- Anchors a floor scrubber's handle hinge from inside the motor housing.
- Datum: the centre of the screw pattern, on the inside of the housing's rear wall.
- Four M6 × 16 screws at ±34 mm across and ±12 mm up and down. They come through a 6 mm steel hinge plate and the wall, which is 3.9 mm of glass-filled nylon.
- Nobody can hold a spanner inside once the motor is in.
- Room inside: 92 mm wide, 18.5 mm below the datum and 14 mm deep from the wall. The part is lowered in from above.
- Load: 55 N·m tilting the hinge, which pulls on the upper or the lower pair of screws.
- Cooling air brings in damp. 4,000 a year.

Four loose nuts would turn with the screws and dig into the nylon. One plate with four tapped holes cannot turn, and it spreads the clamping over the wall.

It is 84 × 36 mm with 4 mm corners, which just clears the housing's floor. The material is 6 mm 304 sheet, laser-cut, then drilled, tapped M6 right through and tumbled. It stands the damp without a coating, and a flat outline needs no tool of its own.

The thickness follows from the screws. Of their 16 mm, the hinge plate and wall take 9.9 mm, which leaves enough to fill all 6 mm of thread.

With the rows 24 mm apart, 55 N·m pulls with 55 / 0.024 = 2,290 N, or about 1,150 N a screw. That is 57 MPa in an M6 thread.

The model, in CadQuery:

```python
"""Nut plate, drawn lying flat: its underside goes against the housing's wall, and Y is up."""

import cadquery as cq

STEEL = 6
PLATE_SCREWS = [(x, z) for x in (-34, 34) for z in (-12, 12)]  # across and up; the lower two screws' heads also stop the handle's sideways lean

plate = (
    cq.Workplane("XY")
    .rect(84, 36)
    .extrude(STEEL)
    .edges("|Z")
    .fillet(4)
)

tap = 6
plate = (
    plate.faces(">Z")
    .workplane(origin=(0, 0, STEEL))
    .pushPoints(PLATE_SCREWS)
    .hole(tap)
)

result = plate
```
